Casing for a gel imager's front, sides and roof, with mains parts inside: 600 a year, slid on from the front, shoved with 200 N, wiped with 70% ethanol. With x back from its front plane, y from centre, z from the bench, it meets a frame at x 37.5 (screws at y ±172, z 365; 5.5 mm holes at y ±175, z 17.5), rear-panel screws at z 30, a rear cover from x 274 above z 300, and a 370 mm door, z 23.5 to 264 behind and 276 in front, hinged at left, z 63 and 223, with catch and switch at right, z 151 and 106. A screen hangs on it (34 mm hooks at y ±115, z 495; screws at y ±60, z 296), its cable passing a 250 x 103 mm opening from z 375, a cover closes a 135 x 200 mm roof opening from x 40 (screws from inside at x 40 and 175, y ±125), and USB-A sockets show at right, x 266, z 86 and 106.

The casing must pass over the frame from the front, leave room for the door and carry the screen. That takes bosses, pegs and recesses in one piece, so I mould it, in ABS V0 because mains parts lie inside, and paint it.

Walls are 3.5 mm. Sides and roof spread by 1° toward the open rear, so that the core can draw out; the USB recess and the roof opening need slides. The front steps back to x 34 for the door, with notches for hinges, catch and switch.

Two bosses run 34 mm from the front wall to the frame. Their bores go nearly through, so that no thick lump sinks the front face. Below, 5 mm pegs enter the frame's 5.5 mm holes and need no screws. An 8 mm kerb round the roof opening makes spills run round it. The lower rear corners stay plain inside, so that lugs for the panel's screws can be bonded there.

The model, in CadQuery:

```python
"""Housing."""

from math import radians, tan
import cadquery as cq

BACK = (1, 0, 0)
FRONT = (-1, 0, 0)
SIDES = (-1, 1)
PILOT = 2.8
TAPPING_CLEAR = 3.9
BOSS = 7
M5 = 5
DEPTH, HALF, TOP, SKIRT, WALL, SKIN, DRAFT = 303, 190, 530, 12, 3.5, 3, 1
SLOPE = tan(radians(DRAFT))
BROW, JAMB, JAMB_TOP, JAMB_Y, TOE_X, TOE_TOP = 276, 34, 263, 168.5, 4, 22.5
SEAM_X = 274
SEAM_KNEE = 300.5
SEAM_END = 283
USB_X, USB_Z, USB_PITCH, RECESS = 266, 96, 20, (30, 46, 1.5)
HATCH, KERB, WINDOW = (40, 175, 100), (3.2, 8), (375, 478, 125)  # the openings under the roof's cover and behind the screen: from, to and half width; the kerb: width and height
STRAP_Y = 115
STRAP_WIDE = 34
HOOK_Z = 495
HOOK_LIFT = 9
T = 1.5
FRAME = JAMB + WALL
HINGE_HIGH = 45
HINGE_Y = 188
HINGE_Z = (63, 223)
LATCH_Y = -174
CATCH_Z = 151
PEG_Z = 106


def aim(x, y, z, way):
    """The place of a fastener whose head looks along way."""
    return cq.Location(cq.Plane((x, y, z), (0, 1, 0), way))


ON_TOP = cq.Plane(cq.Location((DEPTH, 0, TOP), (0, 1, 0), -DRAFT) * cq.Location((-DEPTH, 0, 0)))
ON_SIDE = cq.Plane(cq.Location((DEPTH, -HALF, 0), (0, 0, 1), -DRAFT) * cq.Location((-DEPTH, 0, 0), (1, 0, 0), 90))
HOUSING_PEGS = [aim(FRAME + 6, s * 175, 17.5, BACK) for s in SIDES]
HOUSING_BOSSES = [aim(FRAME, s * 172, 365, BACK) for s in SIDES]
BEZEL_SCREWS = [aim(0, s * 60, 296, FRONT) for s in SIDES]  # on the front face, for the screen's screws
BEZEL_BOSSES = [aim(20 - SKIN, s * 60, 296, BACK) for s in SIDES]
HATCH_SCREWS = [(x, s * 125) for x in (40, 175) for s in SIDES]


def prism(plane, corners, start, end, inset=0):
    """An outline of corners (u, v), extruded along the plane's normal."""
    outline = cq.Workplane(plane).workplane(offset=start).polyline(corners).close()
    if inset:
        outline = outline.offset2D(-inset, "intersection")
    return outline.extrude(end - start)


def drafted(plane, u, v, start, end, taper, radius=0):
    """A rectangle that spans u and v, drafted from start to end along the plane's normal."""

    def outline(grow, at):
        sketch = cq.Sketch().rect(abs(u[1] - u[0]) + 2 * grow, abs(v[1] - v[0]) + 2 * grow)
        if radius:
            sketch = sketch.vertices().fillet(radius + grow)
        return sketch.moved(cq.Location((sum(u) / 2, sum(v) / 2, at)))

    spread = -abs(end - start) * tan(radians(taper))
    return cq.Workplane(plane).placeSketch(outline(0, start), outline(spread, end)).loft()


def bosses(places, long, d=BOSS):
    """Drafted bosses, their tips at the places."""
    cone = cq.Solid.makeCone(d / 2 + long * SLOPE * 0.55, d / 2, long)
    return [cone.moved(p * cq.Location((0, 0, -long))) for p in places]


def pilots(places, deep, step=0):
    """Drafted pilot holes for thread-forming screws, which clear the screw down to a step if one is given; they core the pegs too."""

    def cone(d, top, bottom):
        long = bottom - top
        return cq.Solid.makeCone(d / 2 - long * SLOPE * 0.55, d / 2, long).moved(cq.Location((0, 0, -bottom)))

    holes = [cone(PILOT, step, deep)]
    if step:
        holes.append(cone(TAPPING_CLEAR + 0.2, 0, step))
    return [hole.moved(p) for p in places for hole in holes]


def tapered(half, x, draft):
    """A plan that is half wide at x and narrows toward the front by the draft."""

    def at(u):
        return half - (x - u) * tan(radians(draft))

    return prism("XY", [(-100, -at(-100)), (400, -at(400)), (400, at(400)), (-100, at(-100))], -50, 600)


def sleeve(inset=0):
    """The housing's body, or its room at an inset of one wall; it runs on past the rims."""

    def top(x):
        return TOP - (DEPTH - x) * SLOPE

    side = [
        (TOE_X, -20),
        (DEPTH + 20, -20),
        (DEPTH + 20, top(DEPTH + 20)),
        (0, top(0)),
        (0, BROW),
        (JAMB, JAMB_TOP),
        (JAMB, TOE_TOP),
        (TOE_X, TOE_TOP - 0.5),
    ]
    body = (
        prism("XZ", side, -200, 200, inset)
        .edges(cq.selectors.NearestToPointSelector((0, 0, TOP)))
        .fillet(14 - inset)
        .intersect(tapered(HALF - inset, DEPTH, DRAFT))
    )
    if not inset:
        body = (
            body.faces("<Y or >Y")
            .edges()
            .filter(lambda e: e.Center().z > 0 and e.Center().x < DEPTH)
            .fillet(1.5)
        )
    return body.cut(prism("XZ", [(-10, -30), (-10, SKIRT), (DEPTH + 30, SKIRT - 3.2), (DEPTH + 30, -30)], -200, 200))


def behind_seam():
    """All that lies behind the housing's rear rim."""
    corners = [(SEAM_X, 600), (SEAM_X, SEAM_KNEE), (DEPTH, SEAM_END), (DEPTH, -50), (400, -50), (400, 600)]
    return (
        prism("XZ", corners, -250, 250)
        .edges(cq.selectors.NearestToPointSelector((SEAM_X, 0, SEAM_KNEE)))
        .fillet(17)
    )


def usb_recess():
    """The pocket in the right side, with its two USB-A mouths."""
    wide, high = RECESS[0] + 0.5, RECESS[1] + 0.5
    pocket = drafted(
        ON_SIDE,
        (USB_X - wide / 2, USB_X + wide / 2),
        (USB_Z - high / 2, USB_Z + high / 2),
        0.5,
        -RECESS[2],
        25,
        radius=3.5,
    )
    mouths = (
        cq.Workplane(ON_SIDE)
        .pushPoints([(USB_X, USB_Z + s * USB_PITCH / 2) for s in SIDES])
        .rect(14.5, 6.5)
        .extrude(-WALL)
    )
    return pocket.union(mouths)


def hatch(margin, start, end, taper):
    """The outline of the opening under the top cover, with a margin round it."""
    half = HATCH[2] + margin
    return drafted(ON_TOP, (HATCH[0] - margin, HATCH[1] + margin), (-half, half), start, end, taper, radius=5 + margin)


def hatch_opening():
    return hatch(0, -WALL - 1, KERB[1] + 1, -2 * DRAFT)


def housing_moulding():
    notches = [(HINGE_Y + 5, z, HINGE_HIGH + 1) for z in HINGE_Z] + [(LATCH_Y - 5.5, CATCH_Z, 39), (LATCH_Y - 5.5, PEG_Z, 11)]
    body = sleeve()
    for s in SIDES:  # ribs on the toes lift a sagging door
        body = body.union(drafted("YZ", (s * 176 - 1, s * 176 + 1), (TOE_TOP - 2, TOE_TOP + 0.8), JAMB + 1, 12, 1))
    body = body.cut(sleeve(WALL)).cut(behind_seam())
    body = body.cut(drafted("YZ", (-JAMB_Y, JAMB_Y), (-10, JAMB_TOP - 0.5), FRAME + 5, -5, -DRAFT))
    for y, z, high in notches:  # for the hinges, the catch and the switch
        inner = 160 * y / abs(y)
        start = FRAME + (2.5 if y > 0 else 0)
        body = body.cut(drafted("YZ", (inner, y), (z - high / 2, z + high / 2), start, 25, -DRAFT))
    body = body.union(hatch(KERB[0], -1, KERB[1], 2 * DRAFT))  # a kerb, which spills run round
    body = body.cut(hatch_opening())
    body = body.cut(drafted("YZ", (-WINDOW[2], WINDOW[2]), WINDOW[:2], WALL + 1, -5, -DRAFT, radius=8))
    half = STRAP_WIDE / 2 + 0.5
    for s in SIDES:  # for the screen's hooks
        across = (s * STRAP_Y - half, s * STRAP_Y + half)
        body = body.cut(drafted("YZ", across, (HOOK_Z - 2.5, HOOK_Z + HOOK_LIFT + 1.5), WALL + 1, -5, -DRAFT))
    for boss in bosses(HOUSING_PEGS, FRAME + 4 - TOE_X, M5) + bosses(HOUSING_BOSSES, FRAME - 2) + bosses(BEZEL_BOSSES, 15):
        body = body.union(boss)
    for pilot in (
        pilots(HOUSING_BOSSES, FRAME - 2.5, 15)
        + pilots(HOUSING_PEGS, FRAME + 6 - TOE_X - SKIN)
        + pilots(BEZEL_SCREWS, 14.5)
    ):
        body = body.cut(pilot)
    return body.cut(usb_recess())


hatch_bores = (
    cq.Workplane(ON_TOP)
    .workplane(offset=1)
    .pushPoints(HATCH_SCREWS)
    .circle(TAPPING_CLEAR / 2)
    .extrude(-(WALL + 2))
)

result = housing_moulding().cut(hatch_bores)
```
